- Houses a camera on the right flank of a cleaning robot, so that it sees the floor close beside the machine.
- Datum: floor under the drive axle; x rearward, y right, z up.
- Camera: a 14 mm barrel with an 18 mm flange that sits behind the wall and is glued there. Its face belongs at x = 0, y = 292, z = 836, looking outward and 55° below level.
- Side panel: curved, at about y = 260 there. Two round seats, 11 mm across and 2 mm deep, lie at x = -24, z = 830 and x = 4, z = 908.
- Fixing: 3.5 mm thread-forming screws come through these seats from inside.
- The camera's lead comes through the panel at x = 0, z = 845.
- Keep inside y = 335, where the bodywork below ends.
- Knocks and splashes; 2,000 a year.

The camera must look steeply down from a wall that is nearly upright, so the pod is a hollow wedge with a slanted underside. That face is square to the camera's view and has a 14 mm hole for the barrel. The flange sits behind the 2.5 mm wall.

PC-ABS takes the knocks, and injection moulding gives the rounded shape. The pod draws sideways off the panel. The sprue stands where the camera goes, so drilling the hole removes its mark.

The back is open and follows the panel's curve with a 0.2 mm gap. Two 7 mm bosses reach into the panel's seats, and the screws pull them onto the seats' floors from inside. No screw shows outside, and none can be undone there.

The pod is widest at the bottom, where the camera sits, and narrows upward. It reaches about y = 312, well inside the bodywork below, which meets a wall first.

The model, in CadQuery:

```python
"""Side pod right. The tower is the robot's upright body; the side panel is part of its skin."""

import math
import cadquery as cq

THIN = 2.5  # small mouldings
SEAM_X = -78  # upright seam, at the tower's widest line
TOWER = [(190, -445, 241, 302, 2.25), (450, -406, 240, 302, 2.29), (720, -365, 223, 287, 2.08), (1000, -287, 195, 245, 2.0)]  # z, nose x, tail x, half width, fullness in front
TAIL_FULL = 2.06
FRONT_CREASE, REAR_CREASE, TAIL_CREASE = 0.065, 0.045, 0.04  # slopes at the seams, which are also the moulds' draft
AFT = (1, 0, 0)
LEFT = cq.Vector(0, -1, 0)


def sin(a):
    return math.sin(math.radians(a))


def cos(a):
    return math.cos(math.radians(a))


def tan(a):
    return math.tan(math.radians(a))


def steps(a, b, n):
    return [a + (b - a) * k / (n - 1) for k in range(n)]


def oval(t, n):
    """Point of a unit superellipse at angle t."""
    r = (abs(cos(t)) ** n + abs(sin(t)) ** n) ** (-1 / n)
    return r * cos(t), r * sin(t)


def tower_row(z):
    return [sum(row[i] * math.prod((z - other[0]) / (row[0] - other[0]) for other in TOWER if other is not row) for row in TOWER) for i in range(1, 5)]


def skin(z, t, out=0.0):
    """Point on the tower's left side, or out from it: t runs from 0 at the nose through 90 at the seam to 180 at the tail."""
    nose, tail, half, full = tower_row(z)
    grow = [out * math.hypot(1, b - a) for a, b in zip((nose, tail, half), tower_row(z + 1))]
    if t <= 90:
        u, v = oval(t, full)
        return cq.Vector(SEAM_X + (nose - grow[0] - SEAM_X) * u, -(half + grow[2]) * v * (1 - FRONT_CREASE * u), z)
    u, v = oval(180 - t, TAIL_FULL)
    return cq.Vector(SEAM_X + (tail + grow[1] - SEAM_X) * u * (1 - TAIL_CREASE * v), -(half + grow[2]) * v * (1 - REAR_CREASE * u), z)


def solve(f, a, b):
    rising = f(b) > f(a)
    for _ in range(40):
        a, b = (a, (a + b) / 2) if (f((a + b) / 2) > 0) == rising else ((a + b) / 2, b)
    return a


def on_side(x, z, out=0.0):
    return skin(z, solve(lambda t: skin(z, t, out).x - x, 0, 180), out)


def rear_skin(out=0.0):
    """The tower's left rear quarter, as a solid that reaches a little past the middle."""
    rows = []
    for z in steps(560, 1060, 5):
        points = [skin(z, t, out) for t in steps(90 + 1e-9, 184, 13)]
        arc = cq.Edge.makeSpline(points, parameters=list(range(len(points))))
        start, end = arc.startPoint(), arc.endPoint()
        corner = cq.Vector(SEAM_X, end.y, z)
        rows.append(cq.Wire.assembleEdges([arc, cq.Edge.makeLine(end, corner), cq.Edge.makeLine(corner, start)]))
    return cq.Workplane(obj=cq.Solid.makeLoft(rows))


def peg(start, way, d, length, draft=0.0):
    """A round boss or hole from start along way; it widens by the draft as it goes."""
    if draft:
        solid = cq.Solid.makeCone(d / 2, d / 2 + length * tan(draft), length, start, way)
    else:
        solid = cq.Solid.makeCylinder(d / 2, length, start, way)
    return cq.Workplane(obj=solid)


def pilot(p, way, d, room):
    """Cored hole for a screw: from the point along way, down to the level of the wall round the room."""
    line = cq.Edge.makeLine(p, p + way * 200).intersect(room.val())
    depth = max((v.Center() - p).dot(way) for v in line.Vertices()) - 0.5
    return peg(p + way * depth, way * -1, d - 0.3, depth + 1, 0.6)


SMALL_PILOT, SMALL_BOSS = 2.8, 7  # for the 3.5 mm thread-forming screws
POD = [(812, -44, 44, -337), (850, -41, 40, -312), (900, -35, 30, -279), (955, -27, 18, -238)]  # z, x from and to, y of the outer face; the first row is lofted 20 lower
POD_SCREWS = [(-24, 830), (4, 908)]
POD_WINDOW = cq.Plane((0, -292, 836), AFT, (0, -sin(35), -cos(35)))


def pod_body(wall=0.0):
    rows = []
    for z, x0, x1, y in POD:
        x0, x1, y, lean = x0 + wall, x1 - wall, y + 1.2 * wall, 0.16 * (-200 - y)
        level = z - 20 * (z < 820)
        corners = [(x0 - 8, -200 + wall), (x0 - 8 + lean, y), (x1 + 8 - lean, y), (x1 + 8, -200 + wall)]
        outline = cq.Wire.makePolygon([cq.Vector(cx, cy, level) for cx, cy in corners], close=True)
        face = cq.Face.makeFromWires(outline)
        outer = sorted(face.Vertices(), key=lambda v: v.Center().y)[:2]
        rows.append(face.fillet2D(12 - wall, outer).outerWire())
    top = cq.Plane((0, -245, 932 - wall), normal=(-sin(16), -0.15, cos(16)))
    body = (
        cq.Workplane(obj=cq.Solid.makeLoft(rows))
        .cut(cq.Workplane(POD_WINDOW).workplane(offset=-wall).rect(400, 400).extrude(400))
        .cut(cq.Workplane(top).rect(400, 400).extrude(400))
    )
    return (
        body.faces(cq.selectors.DirectionMinMaxSelector(top.zDir))
        .edges()
        .sort(lambda e: e.Center().y)[:-1]
        .fillet(10.5 - wall)
    )


def pod_moulding():
    room = pod_body(THIN)
    cover = pod_body().cut(room).cut(rear_skin(0.2))
    feet = [cq.Vector(x, on_side(x, z).y + 2, z) for x, z in POD_SCREWS]
    boss_limit = pod_body(1.2)
    for p in feet:
        cover = cover.union(peg(p, LEFT, SMALL_BOSS, 70, 0.6).intersect(boss_limit))
    for p in feet:
        cover = cover.cut(pilot(p, LEFT, SMALL_PILOT, room))
    return cover


def make_side_pod_left():
    window_hole = peg(POD_WINDOW.origin + POD_WINDOW.zDir, POD_WINDOW.zDir * -1, 14, 5)
    return pod_moulding().cut(window_hole)


left = make_side_pod_left()

result = left.mirror("XZ")
```
